A roll of film sits between two discs on a fixed shaft. We need the hinged flap that presses the front disc against the roll with about 3 N; 200 a year.

From the hinge pin, the shaft is 161 mm up. It is 10 mm thick and sticks out 77 mm in front of the disc, which is 224 mm across. With the usual film the disc's face is 45 mm behind the pin; for other films it lies between 1 and 61 mm behind. The hinge's leaf is 79 mm wide and 17 mm high, its front 2.5 mm before the pin. Two springs pull back with 10 N each, 22 mm up and 44.5 mm either side.

To change rolls the flap opens 95° and hangs on a stay, whose lug takes up the middle of the flap's back up to 46 mm from the pin. Somebody will then lean on the tip with 50 N.

The open flap decides the steel. 50 N at the tip, 154 mm beyond the lug, is 7.7 N m on a stem 79 mm wide. In 2 mm sheet that is 146 MPa, enough to bend soft deep-drawing steel, so I use S355.

Shut, the springs give 2 x 10 x 22 / 184 = 2.4 N at the disc, and the flap's backward lean adds a little.

The stem is as wide as the hinge and ends below the shaft. Above it, two wings spread to 181 mm and press either side of the shaft, which passes through an open slot 14 mm wide. Two bends crank the wings back by about 30 mm, so that their pads lie flat on the disc with the usual film. With other films only an edge of each pad touches. Small ears with notches take the spring hooks.

The flap is laser-cut and folded, and coated after the hinge is welded on.

CAD program (build123d, mm):

```python
"""Retainer. Its origin lies on the hinge pin; y runs up the stem."""

from math import acos, cos, radians, sin, tan
from build123d import *

FILM_W = 21.3
SHEET = 2
COVER = (-306, 483)
COVER_DISC_T = 3
COVER_DISC_Y = FILM_W / 2
HINGE_Y = -59
HINGE_Z = 322
KNUCKLE_R = 2.5
RETAINER_W = 79
RETAINER_LEAN = 6
RETAINER_FOOT = 4.5
RETAINER_SPRINGS = [(COVER[0] + x, 344) for x in (-44.5, 44.5)]
CUT = Mode.SUBTRACT


def up(x, y, z, turn=0):
    return Pos(x, y, z) * Rot(0, 0, turn)


def on(z, spots, datum=(0, 0)):
    return [up(x - datum[0], y - datum[1], z) for x, y in spots]


def around(centre, spots):
    return [(centre[0] + x, centre[1] + y) for x, y in spots]


RETAINER_PLACE = Pos(COVER[0], HINGE_Y, HINGE_Z) * Rot(90 - RETAINER_LEAN, 0, 0)
EAR_Y = HINGE_Y + (RETAINER_SPRINGS[0][1] - HINGE_Z) * tan(radians(RETAINER_LEAN)) - (KNUCKLE_R + SHEET / 2) / cos(radians(RETAINER_LEAN))
FRONT_DISC_Y = -COVER_DISC_Y


def outline(*corners, datum=(0, 0)):
    """A face through corners (x, y) or (x, y, radius)."""
    spots = [Vector(c[0] - datum[0], c[1] - datum[1]) for c in corners]
    ends = []
    with BuildSketch() as sketch:
        with BuildLine():
            for k, (spot, corner) in enumerate(zip(spots, corners)):
                if len(corner) == 2:
                    ends.append((spot, spot))
                    continue
                a, b = (spots[k - 1] - spot).normalized(), (spots[(k + 1) % len(spots)] - spot).normalized()
                half, r = acos(a.dot(b)) / 2, corner[2]
                ends.append((spot + a * (r / tan(half)), spot + b * (r / tan(half))))
                ThreePointArc(ends[-1][0], spot + (a + b).normalized() * (r / sin(half) - r), ends[-1][1])
            for k in range(len(ends)):
                if (ends[k - 1][1] - ends[k][0]).length > 1e-6:
                    Line(ends[k - 1][1], ends[k][0])
        make_face()
    return sketch.sketch


def offset_line(corners, t):
    """The line that runs t to the left of the given one."""
    spots = [Vector(*c) for c in corners]
    normals = [Vector(a.Y - b.Y, b.X - a.X).normalized() for a, b in zip(spots, spots[1:])]
    pairs = zip(normals[:1] + normals, normals + normals[-1:])
    return [tuple(spot + (m + n) * (t / (1 + m.dot(n))))[:2] for spot, (m, n) in zip(spots, pairs)]


def folded(corners, t):
    """The section of a sheet that lies left of the line, bent at an inner radius of one thickness."""
    near, far = list(corners), offset_line(corners, t)
    for k in range(1, len(corners) - 1):
        a, b, c = (Vector(*p) for p in corners[k - 1:k + 2])
        turns_left = (b - a).cross(c - b).Z > 0
        near[k], far[k] = (*near[k], t * (1 + turns_left)), (*far[k], t * (2 - turns_left))
    return outline(*near, *far[::-1])


def rectangle(x0, x1, y0, y1, r=None):
    return outline(*[(x, y, r) if r else (x, y) for x, y in ((x0, y0), (x1, y0), (x1, y1), (x0, y1))])


def centred(w, h, r=None, at=(0, 0)):
    return rectangle(at[0] - w / 2, at[0] + w / 2, at[1] - h / 2, at[1] + h / 2, r)


def extrude_z(sketch, z0, z1, mode=Mode.ADD):
    extrude(Plane.XY.offset(z0) * sketch, z1 - z0, dir=(0, 0, 1), mode=mode)


def extrude_x(sketch, x0, x1, mode=Mode.ADD):
    """The sketch is drawn in y and z."""
    extrude(Plane.YZ.offset(x0) * sketch, x1 - x0, dir=(1, 0, 0), mode=mode)


def block(x0, x1, y0, y1, z0, z1, mode=Mode.ADD):
    with Locations((x0, y0, z0)):
        Box(x1 - x0, y1 - y0, z1 - z0, align=Align.MIN, mode=mode)


def drill(places, d, depth):
    with Locations(*places):
        Cylinder(d / 2, depth, align=(Align.CENTER, Align.CENTER, Align.MAX), mode=CUT)


own = lambda y, z: tuple((RETAINER_PLACE.inverse() * Pos(COVER[0], y, z)).position)[1:]
pad_y, bar, half, notch = FRONT_DISC_Y - COVER_DISC_T, 149, 90.5, 25
line = [(bar, KNUCKLE_R), (162, KNUCKLE_R), own(pad_y, 495), own(pad_y, 518)]
part_way = tuple(Vector(*line[1]) + (Vector(*line[2]) - Vector(*line[1])) * 0.5)[:2]
with BuildPart() as retainer:
    extrude_x(folded(line, SHEET), notch, half)
    tips = [e for e in retainer.edges().filter_by(GeomType.LINE) if abs(e.length - SHEET) < 1e-4]
    fillet([e for e in tips if e.center().Y > bar + 1 or e.center().X > notch + 1], 8)
    mirror(about=Plane.YZ)
    extrude_x(folded([*line[:2], part_way], SHEET), -notch, notch)
    block(-RETAINER_W / 2, RETAINER_W / 2, RETAINER_FOOT, bar, KNUCKLE_R, KNUCKLE_R + SHEET)
    ears = [(x - COVER[0], own(EAR_Y, z)[0]) for x, z in RETAINER_SPRINGS]
    extrude_z(centred(2 * ears[1][0] + 6.5, 7, 3, (0, ears[0][1])), KNUCKLE_R, KNUCKLE_R + SHEET)
    drill(on(KNUCKLE_R + SHEET, [notch for ear in ears for notch in around(ear, [(0, -3), (0, 3)])]), 2.4, SHEET)  # for the springs' hooks
    extrude_z(rectangle(-7, 7, 152, 200, 7), -40, 10, CUT)

result = retainer.part
```
